Each of the four doors on our generator canopy shuts with a bought quarter-turn handle. We make the cam on its spindle, which hooks behind the door frame and pulls the door onto its seal.

Measure depth from the closed door's outer skin, and the rest from the spindle's axis. The spindle has a shoulder at depth 33 mm, then a 7 mm square 5.5 mm long, then an M6 thread for a nut. The frame's stop is a 2 mm sheet lip with its rear face also at depth 33 mm. Its free edge is 46 mm from the axis, and it bends into the jamb at 64 mm.

To lock, the cam turns 90°, from lying along the jamb to pointing at it. During this it must press the 10 mm sponge seal down to 7 mm. Turning takes about 2 N m by hand. All doors turn the same way relative to their hinges: seen from outside, the cam locks anticlockwise. The cam sits inside the seal, in damp air. Yearly need: 1,200.

The seal has to give 3 mm while the handle turns, so the cam needs a ramp as well as a hook. I cut both in one piece from 6 mm S235 and bend the leading side back by 10°. Over its 23 mm length the ramp rises 4 mm, so it catches the stop even before the seal is pressed.

Locked, the flat part lies on the stop's rear face. It reaches 60 mm from the axis, which gives 14 mm of overlap and stays 4 mm short of the jamb, clear of the bend there.

The thickness follows from the spindle. Its square is 5.5 mm long, so a 6 mm plate stands 0.5 mm proud and the nut clamps the cam, not the end of the square. The hole is 7.2 mm square, for an easy fit.

The ramp is kept short so that the door opens freely. With the handle open it ends 41.7 mm from the axis, 4.3 mm inside the stop's free edge. But the hole's play lets the cam sit 1.7° short of its open position, and tightening the nut drags it that way. The ramp's corner then reaches 43.4 mm, still 2.6 mm inside the stop's edge. A 26 mm ramp would rise 4.5 mm, but with the play its corner would reach 46.3 mm and catch behind the stop. The 4 mm rise is still more than the seal's 3 mm.

As all doors turn alike, one cam serves all four. Laser and press brake need no die of its own. Tumbling takes off the sharp edges that would scrape the stop's paint, and zinc plating resists the damp.

The part in FreeCAD (millimetres):

```python
"""Latch cam. Hooks behind the door stop. The ramp on its leading side draws the door onto the seal."""

import math
import FreeCAD as App
import Part
from FreeCAD import Vector

SHEET = 2
JAMB = 31
LATCH_IN = 64
CAM_Y = JAMB + SHEET
CAM_HALF = 13
CAM_T = 6
CAM_RAMP = (23, 10)
SPINDLE_SQUARE = 7


def fillet_at(shape, radius, *middles):
    """Rounds the edges that have their middles at the given points."""
    edges = [e for e in shape.Edges if any(e.CenterOfMass.distanceToPoint(m) < 0.001 for m in middles)]
    return shape.makeFillet(radius, edges)


def cam_square():
    side = SPINDLE_SQUARE + 0.2
    half, middle = side / 2, CAM_Y + CAM_T / 2
    square = Part.makeBox(side, CAM_T + 2, side, Vector(-half, CAM_Y - 1, -half))
    return fillet_at(square, 0.2, *[Vector(x, middle, z) for x in (-half, half) for z in (-half, half)])


tip, knee = LATCH_IN - 4, CAM_HALF + CAM_T
slope = math.radians(CAM_RAMP[1])
run, rise = CAM_RAMP[0] * math.cos(slope), CAM_RAMP[0] * math.sin(slope)

# Flat plate with the spindle hole
middle = CAM_Y + CAM_T / 2
plate = Part.makeBox(tip + CAM_HALF, CAM_T, 2 * CAM_HALF, Vector(-CAM_HALF, CAM_Y, -CAM_HALF))
plate = fillet_at(plate, 8, Vector(-CAM_HALF, middle, -CAM_HALF), Vector(-CAM_HALF, middle, CAM_HALF))
plate = fillet_at(plate, 4, Vector(tip, middle, -CAM_HALF))
plate = plate.cut(cam_square())

# Ramp, bent up from the plate with an inner radius of one thickness
start = tip - 2 * CAM_HALF
inner_knee = knee - CAM_T * math.tan(slope / 2)
section = [
    (CAM_Y, 0),
    (CAM_Y, knee),
    (CAM_Y + rise, knee + run),
    (CAM_Y + rise + CAM_T * math.cos(slope), knee + run - CAM_T * math.sin(slope)),
    (CAM_Y + CAM_T, inner_knee),
    (CAM_Y + CAM_T, 0),
]
wire = Part.makePolygon([Vector(start, y, z) for y, z in section + section[:1]])
ramp = Part.Face(wire).extrude(Vector(2 * CAM_HALF, 0, 0))
ramp = fillet_at(ramp, 2 * CAM_T, Vector(tip - CAM_HALF, CAM_Y, knee))
ramp = fillet_at(ramp, CAM_T, Vector(tip - CAM_HALF, CAM_Y + CAM_T, inner_knee))

result = plate.fuse(ramp).removeSplitter()
Part.show(result)
```
